Each of three bumper sensors on a small robot is an 18 mm barrel that slides back in a collision, and this part guides it and passes the blow to the chassis. Measured from the barrel's axis, the 3 mm chassis plate has its top 2.5 mm above; its edge stands square to the axis and has a 20 mm wide slot for the barrel. M4 nuts lie under the plate, 20 mm to each side and 9 mm behind the edge. A rubber ring, 34 mm outside and 19 inside, ends 8 mm ahead of the edge and presses with up to 1,170 N. Fifteen are needed a year, for dry rooms.

The blow should go straight into the plate's edge and not through screws. The body is therefore an 8 mm slab, 56 x 25 mm, that fills the gap between ring and edge. Beside the slot it bears on 36 x 3 mm: 1,170 / 108 = 11 MPa, which PETG stands. The barrel's axis is only 1 mm off the plate's mid-thickness, so there is little tilt.

A 38 mm round boss supports the whole ring. The 18.5 mm bore lets the barrel slide, with a 0.5 mm chamfer at its mouth.

Two feet, 18 mm long and 10 mm high, lie on the plate and leave the 20 mm slot open between them. Their 4.5 mm holes meet the nuts; the screws only hold the part in place.

It is printed lying on the face that the ring presses, with thick walls, so the load squeezes the layers together.

The model, in OpenSCAD:

```openscad
// Nose mount. Seen from the front, about the sensor's axis. Its back, z = 0, bears on the chassis' edge, and its two feet lie on the plate.

$fn = 96;

CLEAR = 4.5;  // clearance holes
LEAD_IN = 0.5;
SENSOR_Z = 79;
SENSOR_D = 18;
WHEEL_D = 125;
AXLE_Z = WHEEL_D / 2;
BLOCK_H = 32;
PLATE_Z = AXLE_Z + BLOCK_H / 2;
PLATE_T = 3;
PLATE_TOP = PLATE_Z + PLATE_T;
SENSOR_PLAY = 0.5;
NOSE_MOUNT = [56, 25];
NOSE_BOSS_D = 38;
NOSE_MOUNT_T = 8;
NOSE_FOOT = 18;
NOSE_SCREW_X = 20;
BARREL_NOTCH = 20;
CORNER_R = 2;

sole = PLATE_TOP - SENSOR_Z;
bore_r = (SENSOR_D + SENSOR_PLAY) / 2;
eps = 0.01;

module outline() {
    offset(r = CORNER_R)
        square([NOSE_MOUNT.x - 2 * CORNER_R, NOSE_MOUNT.y - 2 * CORNER_R], center = true);
}

module mount() {
    difference() {
        linear_extrude(NOSE_MOUNT_T)
            difference() {
                union() {
                    outline();
                    circle(d = NOSE_BOSS_D);
                }
                circle(r = bore_r);
            }
        translate([0, 0, NOSE_MOUNT_T - LEAD_IN])
            cylinder(h = LEAD_IN + eps, r1 = bore_r, r2 = bore_r + LEAD_IN + eps);
    }
}

module feet() {
    difference() {
        translate([0, 0, -NOSE_FOOT])
            linear_extrude(NOSE_FOOT + eps)
                difference() {
                    outline();
                    translate([-NOSE_MOUNT.x / 2 - 1, sole - NOSE_MOUNT.y])
                        square([NOSE_MOUNT.x + 2, NOSE_MOUNT.y]);
                    square([BARREL_NOTCH, NOSE_BOSS_D], center = true);
                }
        for (s = [-1, 1])
            translate([s * NOSE_SCREW_X, 0, -NOSE_FOOT / 2])
                rotate([-90, 0, 0])
                    cylinder(h = NOSE_BOSS_D, d = CLEAR);
    }
}

union() {
    mount();
    feet();
}
```
